Two lamps stand on the deck of an inspection ROV, each on a holder that lets its beam be set 5 degrees up or down. Positions are from the point on the deck under the lamp's pivot.

- The lamp's front block is 76 mm wide and 28 high, with an M3 thread in each side. These form the pivot, 19 mm above the deck.
- The lamp reaches 55 mm behind the pivot. There its underside, with screw heads, is 8.6 mm above the deck.
- The deck has two M5 threads 24 mm behind the pivot, 40 mm apart. Their button heads are 2.75 mm high.
- Foam overhead leaves 39 mm above the deck.
- The lamp weighs under 0.3 kg.
- Fresh and sea water.
- 500 a year.

A U of sheet holds the lamp by both sides and needs only a laser cut and two bends, with no tool of its own at 500 a year. Aluminium 5052-H32 bends well and resists sea water; it is anodised after forming.

The sheet is 2 mm thick, with an inner bend radius of 2 mm. The ears stand 76 mm apart inside, the lamp's own width, so the two M3 screws clamp it and friction holds the angle. They end 26 mm above the deck, 7 mm over the pivot and well below the foam, and slope down to 12 mm at the rear.

The base lies flat on the deck. The lamp's front block ends 5 mm above the deck, so it clears the sheet by 3 mm. Sheet and screw heads together are 4.75 mm high, under a lamp that hangs at 8.6 mm, which leaves room for the 5 degrees of tilt. The weight is under 3 N on two ears, so stiffness in handling, not strength, sets the thickness.

The model, in build123d:

```python
"""Light bracket. A U of sheet; its origin lies on the deck under the light's pivot."""

from build123d import *

DECK_TOP = 160
LIGHT_Z = 179
LIGHT_FACE = (76, 28)
BRACKET_T, BRACKET_Y, BRACKET_SCREWS = 2, (-7, 35), [(-20, 24), (20, 24)]
CLEAR = {2: 2.4, 2.5: 2.9, 3: 3.4, 4: 4.5, 5: 5.5, 6: 6.6}
X = Vector(1, 0, 0)
Z = Vector(0, 0, 1)
CUT, KEEP = Mode.SUBTRACT, Mode.INTERSECT
ON = (Align.CENTER, Align.CENTER, Align.MIN)


def outline(corners, on=Plane.XY):
    """A sketch through corners (u, v); a third number rounds that corner, or chamfers it if negative."""
    with BuildSketch(on) as sketch:
        Polygon(*[c[:2] for c in corners], align=None)
        for u, v, *size in corners:
            if size:
                corner = sketch.vertices().sort_by_distance((u, v, 0))[0]
                fillet(corner, size[0]) if size[0] > 0 else chamfer(corner, -size[0])
    return sketch.sketch


def both_sides(half):
    """The corners of an outline that is symmetric about its v axis."""
    return half + [(-u, *rest) for u, *rest in reversed(half) if u]


def prism(corners, height, on=Plane.XY, mode=Mode.ADD):
    extrude(outline(corners, on), height, dir=on.z_dir, mode=mode)


def rods(points, way, d, length, mode=Mode.ADD):
    with Locations(*[Plane(p, z_dir=way) for p in points]):
        Cylinder(d / 2, length, align=ON, mode=mode)


def holes(points, way, d, depth):
    rods(points, way, d, depth, CUT)


def level(points, z):
    return [(x, y, z) for x, y in points]


ALONG_Y = Plane.XZ  # u is x, v is z; its normal points to the nose
BRACKET_EAR = [(BRACKET_Y[0], 0), (BRACKET_Y[1], 0), (BRACKET_Y[1], 12), (7, LIGHT_Z - DECK_TOP + 7, 5), (BRACKET_Y[0], LIGHT_Z - DECK_TOP + 7, 5)]

inner, pivot = LIGHT_FACE[0] / 2, LIGHT_Z - DECK_TOP
outer, (front, rear) = inner + BRACKET_T, BRACKET_Y
with BuildPart() as part:
    section = both_sides([(inner, BRACKET_T, BRACKET_T), (inner, pivot + 7), (outer, pivot + 7), (outer, 0, 2 * BRACKET_T)])
    prism(section, front - rear, ALONG_Y.offset(-front))
    prism(BRACKET_EAR, 2 * outer, Plane.YZ.offset(-outer), KEEP)
    holes([(-outer, 0, pivot)], X, CLEAR[3], 2 * outer)
    holes(level(BRACKET_SCREWS, 0), Z, CLEAR[5], BRACKET_T)

result = part.part
```
